The mesh belt of a shrink tunnel hangs between two 08B edge chains. On its way through the hot chamber, each chain slides on a track fixed to a painted rail.

- x is from the drive shaft's axis, z from the shafts' height, y from the rail's inner face toward the belt.
- The chain's link plates run at z 22.6, between y 5.9 and 20.1, up to z 34.4. Sprockets of 64 mm diameter turn at x 0 and 2108.
- The rail has M4 threads at z 44.5, every 180 mm from x 64 to 2044. Its top, at z 53.5, may carry load. Along the chamber, from x 499 to 1929, its lip and the inner 20 mm of its top are cut away, but for a 24 mm tab at each thread.
- A 1 mm liner, whose top is at z 35.5, hangs on the track's back.
- Load: half a 30 kg pack, 147 N over 200 mm, sliding at 10 m/min.
- The track warms by 140 K while the rail stays cooler. The chain is oiled.
- Two per machine, 600 a year; one part should fit both sides.

The section is a folded Z. A 22 mm shelf carries the chain, a web lies against the rail, and a 10 mm hook rests on the rail's top, so the screws only hold the track in place. The load bends the sheet by 147 N x 12.3 mm over 200 mm of 1.5 mm steel (75 mm³), about 24 N/mm². Along the chamber one tab may take it all: if only 24 mm of the web (9 mm³) bent there, that would be about 200 N/mm², while S235 at 160 °C yields at some 180. Only the sheet's skin would give: yielding right through, that strip (13.5 mm³) holds 2430 Nmm against the load's 1810. The web runs on past the tab and shares the bending, so the true stress is lower.

Heat decides the holes. One near the middle is round and fixes the track. The farthest screw is 1080 mm away, where the track grows 1080 x 0.000012 x 140 = 1.8 mm. The other eleven holes are 12 x 6 mm slots, which leave just over 3 mm each way round 5.5 mm shoulder screws. The row is symmetrical, so a track turned end for end fits the other rail.

At both ends the shelf runs on as a ramp, dropping 2.5 mm at 25°, so that a sagging chain doesn't catch.

S235 is laser cut, folded and blackened; a sliding chain and the heat would ruin paint.

CAD program (build123d, mm):

```python
"""Upper track. Its top flange hangs on the rail and takes the belt's load off the screws."""

import math
from build123d import *

Y = Vector(0, 1, 0)
Z = Vector(0, 0, 1)
CUT = Mode.SUBTRACT
SHEET = 1.5
CLEAR = {3: 3.4, 4: 4.5, 5: 5.5, 6: 6.6, 8: 9, 12: 13}
RAIL_H = 107
LIP_SCREW = 44.5
CHAIN_08B = (12.7, 8.51, 7.75, 11.8, 1.6)
TEETH = 14
BELT_PITCH = CHAIN_08B[0]
BELT_R = BELT_PITCH / 2 / math.sin(math.pi / TEETH)
TRACK_L = 2000
TRACK_W = 22
TRACK_HOOK = 10
TRACK_BEND = 3
RAMP_L, RAMP_W, RAMP_R, RAMP_ANGLE = 6, 16, 15, 25
TRACK_SCREWS = [10 + 180 * k for k in range(12)]
TRACK_ANCHOR = TRACK_SCREWS[6]
TRACK_SLOT = (12, 6)
TRACK_Z = BELT_R - CHAIN_08B[3] / 2


def folded(corners, t, bend=None):
    """The section of folded sheet. One face runs through corners and the metal lies on its left. The inside radius is a corner's third number, or bend, or t."""
    points = [Vector(*c[:2]) for c in corners]
    ways = [(b - a).normalized() for a, b in zip(points, points[1:])]
    edges = [Edge.make_line(points[k], points[k] + Z.cross(ways[k]) * t) for k in (0, -1)]
    for depth in (0, t):
        last = points[0] + Z.cross(ways[0]) * depth
        for corner, point, a, b in zip(corners[1:], points[1:], ways, ways[1:]):
            turn = math.atan2(a.cross(b).Z, a.dot(b))
            radius = math.copysign((*corner, bend or t)[2] + t * (turn > 0), turn)
            centre = point - a * radius * math.tan(turn / 2) + Z.cross(a) * radius
            start, middle, end = (centre + Z.cross(way) * (depth - radius) for way in (a, (a + b).normalized(), b))
            if (start - last).length > 1e-6:
                edges.append(Edge.make_line(last, start))
            edges.append(Edge.make_three_point_arc(start, middle, end))
            last = end
        edges.append(Edge.make_line(last, points[-1] + Z.cross(ways[-1]) * depth))
    return Face(Wire.combine(edges)[0])


def slideway(corners, top):
    """A folded section that the belt slides on, with a ramp at each end. Origin: its middle, at the shafts' height."""
    knee, slope = TRACK_L / 2 + RAMP_L, math.radians(RAMP_ANGLE)
    tip, low = knee + RAMP_L * math.cos(slope), top - RAMP_L * math.sin(slope)
    with BuildPart() as way:
        extrude(Plane.YZ * folded(corners, SHEET, TRACK_BEND), TRACK_L / 2, both=True)
        extrude(Plane.XZ.offset(-TRACK_W) * folded([(tip, low), (knee, top, RAMP_R), (-knee, top, RAMP_R), (-tip, low)], SHEET), RAMP_W, dir=-Y)
    return way.part


corners = [(-TRACK_HOOK, RAIL_H / 2), (0, RAIL_H / 2), (0, TRACK_Z - SHEET), (TRACK_W, TRACK_Z - SHEET)]
top = TRACK_Z
screws = TRACK_SCREWS
z = LIP_SCREW

with BuildPart() as angle:
    add(slideway(corners, top))
    with BuildSketch(Plane.XZ):
        for x in screws:
            with Locations((x - TRACK_L / 2, z)):
                if x == TRACK_ANCHOR:
                    Circle(CLEAR[4] / 2)
                else:
                    SlotOverall(*TRACK_SLOT)
    extrude(amount=-SHEET, mode=CUT)

result = angle.part
```
